This arm carries the left drive wheel and lets it rise and drop 10 mm, swinging 2.75 degrees each way. 500 a year. Datum: wheel axle line; x outward from the robot's middle, y back, z up, in mm.

- Pivot: a 14 pin at y -210, z -21.5, with two flanged bushes (16 outside, 12 long, flange 22 x 1). The space on the pin runs from x 77 to 107.3.
- Axle: 16 diameter, x 106 to 143, with a flat 7 below centre. A 36 x 42 plate presses on the flat from below, by four M5 screws on 20 x 26.
- Spring: 25 outside, standing at x 125, y 55, z 2, round a fixed upright 10 rod. Rubber stops on the rod meet the arm after 12 mm, above and below.
- Between y -193 and -127 a beam lies above z 5.5. Its web stands inside x 77, and the bend between them has an inside radius of 6, so it reaches down to z -0.5. A castor wheel sweeps below, up to z -21 for x under 107.

Loads: 107 N upward at the wheel's middle, x 180; 320 N at worst; 12 N m motor torque.

Pivot and axle lie in different planes, so the arm is cranked: a 36 mm wide seat at x 125 and a 28 mm wide shank 32.7 mm further in. With two 1 mm bush flanges the shank leaves 0.3 mm of end play. I mill it from 6061-T6, because the bush bores and axle seat need accurate positions and 500 a year does not pay for a forging die.

Over the castor the shank is only 15.5 mm high, from z -17.5 to -2, to pass under the beam and above the wheel. The axle seat opens downward. The arm's underside is 0.5 mm above the axle's flat, so the plate bears on the flat and holds the motor torque.

The tail has a 26 mm seat, 2 mm deep, that centres the spring. Its 15 x 11 mm slot clears the rod, since the tail shifts about 1.4 mm fore and aft as it swings. At 320 N spring and stop together take 254 N, and the offset wheel twists the shank by 320 x 0.088 - 254 x 0.033 = 20 N m: about 12 MPa.

CAD program (build123d, mm):

```python
"""Left swing arm. Here x is 0 in the middle of the axle seat, 125 mm out from the robot's middle."""

import math
from build123d import *

BASE_L = 496
BEAM_T = 6
BEAM_WEB = 74
WHEEL_D = 165
AXLE_Z = WHEEL_D / 2
ARM_L = 210
PIVOT_Z = 61
ARM_X, ARM_W, ARM_TOP, ARM_BOTTOM, ARM_END, ARM_BOSS = 125, 36, 18, -6.5, 72, 13  # heights and lengths from the axle
SHANK_W, SHANK_Z, SHANK_Y, CRANK_Y, CRANK_R = 28, (-17.5, -2), (-182, -120), (-104, -80), 4  # the shank passes under the front beam, between its web and the castor
SPRING_Y, TAIL_TOP, SEAT_D, SEAT_Z, ROD_SLOT = 55, 4, 26, 2, (15, 11)
PIVOT_PLAY = 0.3
BUSH_D = 16
BUSH_FLANGE = (22, 1)
BUSH_LEAD = 0.4
SHANK_X = BEAM_WEB + BEAM_T / 2 + PIVOT_PLAY + BUSH_FLANGE[1] + SHANK_W / 2
CLAMP_SCREWS = (20, 26)
SPRING_D = 25
AXLE_D = 16
UP = (Align.CENTER, Align.CENTER, Align.MIN)
CUT = Mode.SUBTRACT


def corners(size, x=0.0, y=0.0):
    return [(x + i * size[0] / 2, y + j * size[1] / 2) for i in (-1, 1) for j in (-1, 1)]


def line_through(points, radii=0, shift=0.0, closed=False):
    """A wire through the points with its corners rounded, moved by shift to its left."""
    points, n = [Vector(*p) for p in points], len(points)
    radii = list(radii) if isinstance(radii, (list, tuple)) else [radii] * n
    left, stops = lambda v: Vector(-v.Y, v.X), []
    for k, p in enumerate(points):
        a = (p - points[k - 1]).normalized() if k or closed else None
        b = (points[(k + 1) % n] - p).normalized() if k < n - 1 or closed else None
        if a is None or b is None:
            stops.append([p + left(b if a is None else a) * shift])
        elif not radii[k]:
            stops.append([p + left(a + b) * (shift / (1 + a.dot(b)))])
        else:
            turn = math.atan2(a.cross(b).Z, a.dot(b))
            reach, r = radii[k] * abs(math.tan(turn / 2)), math.copysign(radii[k], turn)
            centre = p - a * reach + left(a) * r
            stops.append([centre - left(way.normalized()) * (r - shift) for way in (a, a + b, b)])
    edges = []
    for k, stop in enumerate(stops):
        edges += [Edge.make_three_point_arc(*stop)] if len(stop) == 3 else []
        edges += [Edge.make_line(stop[-1], stops[(k + 1) % n][0])] if k < n - 1 or closed else []
    return Wire(edges)


def facing_up(wire):
    face = Face(wire)
    return face if face.normal_at().Z > 0 else -face


def outline(points, radii=0, inset=0.0):
    """The face inside points that run anticlockwise."""
    return facing_up(line_through(points, radii, inset, closed=True))


def holes(points, d, plane=Plane.XY, depth=None):
    """Through holes, or holes that reach depth to each side of the plane."""
    with Locations([plane * Pos(*p) for p in points]):
        Cylinder(d / 2, 2 * (depth or BASE_L), mode=CUT)


PIVOT = (-ARM_L, PIVOT_Z - AXLE_Z)
SHANK_SPAN = (ARM_X - SHANK_X - SHANK_W / 2, ARM_X - SHANK_X + SHANK_W / 2)  # inward from the middle of the arm's seat


def arm_profile():
    (y, z), (under, over), (front, rear), step = PIVOT, SHANK_Z, SHANK_Y, SPRING_Y - SPRING_D
    points = [(y - ARM_BOSS, z - ARM_BOSS), (y + 6, z - ARM_BOSS), (front, under), (rear, under), (rear + 60, ARM_BOTTOM), (ARM_END, ARM_BOTTOM), (ARM_END, TAIL_TOP),
              (step + 4, TAIL_TOP), (step - 8, ARM_TOP), (rear + 45, ARM_TOP), (rear, over), (front, over), (y - ARM_BOSS, z + ARM_BOSS - 2)]
    return outline(points, (ARM_BOSS - 1, 14, 25, 40, 40, 2, 2, 9, 7, 40, 25, 40, ARM_BOSS - 1))


def make_swing_arm():
    """The right arm, cranked inward to its shank."""
    (near, far), (outer, inner), half = SHANK_SPAN, CRANK_Y, ARM_W / 2
    front, rear = -ARM_L - ARM_BOSS, ARM_END
    plan = [(near, front), (far, front), (far, inner), (half, inner), (half, rear), (-half, rear), (-half, outer), (near, outer)]
    with BuildPart() as arm:
        extrude(Plane.YZ * arm_profile(), far, both=True)
        extrude(outline(plan, (0, 0, 0, CRANK_R, 0, 0, 0, CRANK_R)), AXLE_Z, both=True, mode=Mode.INTERSECT)
        with BuildSketch(Plane.YZ):  # the axle's seat
            with Locations((0, -AXLE_D / 2)):
                SlotCenterToCenter(AXLE_D, AXLE_D, rotation=90)
        extrude(amount=ARM_W, both=True, mode=CUT)
        with Locations([Pos(x, *PIVOT) * Rot(0, angle, 0) for x, angle in ((near, -90), (far, 90))]):
            CounterSinkHole(BUSH_D / 2, BUSH_D / 2 + BUSH_LEAD, counter_sink_angle=90)
        with Locations((0, SPRING_Y, SEAT_Z)):
            Cylinder(SEAT_D / 2, ARM_TOP, align=UP, mode=CUT)
        with BuildSketch():
            with Locations((0, SPRING_Y)):
                SlotOverall(*ROD_SLOT, rotation=90)
        extrude(amount=ARM_TOP, both=True, mode=CUT)
        holes(corners(CLAMP_SCREWS), 5)
    return arm.part


with BuildPart() as arm:
    add(make_swing_arm())
    mirror(about=Plane.YZ, mode=Mode.REPLACE)

result = arm.part
```
